Background: a 435 g electric motor stands on this part between the side walls of a model helicopter, with its shaft pointing down to the main gear.

Datum: motor axis at the motor's mounting face; x forward, y sideways, z up.

- Motor: two M4 screws at y = ±15 mm, 6 mm shaft.
- The same screws pass through two 8 mm pillars that press against the underside.
- Side walls at y = ±20 mm, with M3 screws at x = ±9 mm, z = −3 mm. Slots in the walls allow 0.6 mm of movement either way to set the gear mesh.
- Ledges on the walls support it at z = −6 mm; ribs above begin at z = +0.5 mm.
- Peak motor torque 1.7 N m; tooth force 301 N, 30 mm below the face.
- The motor runs hot.
- 1,500 needed yearly.

Gear mesh depends on this plate staying flat under a hot motor. Plastic would creep under the M4 screws, so it is 6061-T6, milled. The motor's face, the three holes through it and the outline are cut in one set-up, which keeps them true to each other. The back is then faced to thickness, and the M3 holes are drilled and tapped from the two side edges.

The ledges and the pillars fix 6 mm of thickness. That leaves 1.5 mm of metal on each side of the M3 threads in the edges, which are 7 mm deep. The plate is 44 mm long and fills the 40 mm between the walls, so that the four side screws pull the walls onto it.

Motor torque loads each M4 screw sideways with only 1.7 / 0.03 = 57 N. The tooth force asks more: it tips the motor with 301 x 0.03 = 9 N m, which pulls on one screw with about 9 / 0.03 = 300 N. Tightened to 2 N m, each screw clamps with about 2 / (0.2 x 0.004) = 2,500 N, so the motor stays seated. Their holes are 4.3 mm. The 16 mm centre hole clears the shaft by 5 mm all round. The corners have a 4 mm radius.

CAD program (CadQuery, mm):

```python
"""Motor plate."""

import cadquery as cq

MOTOR_X = 59
PITCH = {2: 0.4, 2.5: 0.45, 3: 0.5, 4: 0.7, 5: 0.8}
CLEAR_M4 = 4.3
FRAME_IN = 20
BLOCK_TAP = 7
MOTOR_HOLES = 15  # M4 on 30 mm
PLATE_X, PLATE_T = (38, 82), 6
PLATE_SCREWS_X = (50, 68)


def tap_drill(d):
    return round(d - PITCH[d], 2)


def tapped(at, way, d, depth):
    """A blind thread along y, drilled three pitches deeper."""
    drill = tap_drill(d)
    deep = depth + 3 * PITCH[d]
    return (
        cq.Workplane("XY", origin=at)
        .polyline([
            (0, 0),
            (d / 2, 0),
            (d / 2, way * depth),
            (drill / 2, way * depth),
            (drill / 2, way * deep),
            (0, way * (deep + 0.3 * drill)),
        ])
        .close()
        .revolve(360, (0, 0, 0), (0, 1, 0))
    )


SIDES = (-1, 1)  # right, left
PLATE_TAPS = [((x - MOTOR_X, side * FRAME_IN, -PLATE_T / 2), -side) for x in PLATE_SCREWS_X for side in SIDES]
PLATE_BORE = 16
MOTOR_SCREW_AT = [(0, side * MOTOR_HOLES) for side in SIDES]

plate = (
    cq.Workplane("XY")
    .center(sum(PLATE_X) / 2 - MOTOR_X, 0)
    .rect(PLATE_X[1] - PLATE_X[0], 2 * FRAME_IN)
    .extrude(-PLATE_T)
    .edges("|Z")
    .fillet(4)
    .faces(">Z")
    .workplane(origin=(0, 0, 0))
    .hole(PLATE_BORE)
    .pushPoints(MOTOR_SCREW_AT)
    .hole(CLEAR_M4)
)
for at, way in PLATE_TAPS:
    plate = plate.cut(tapped(at, way, 3, BLOCK_TAP))

result = plate
```
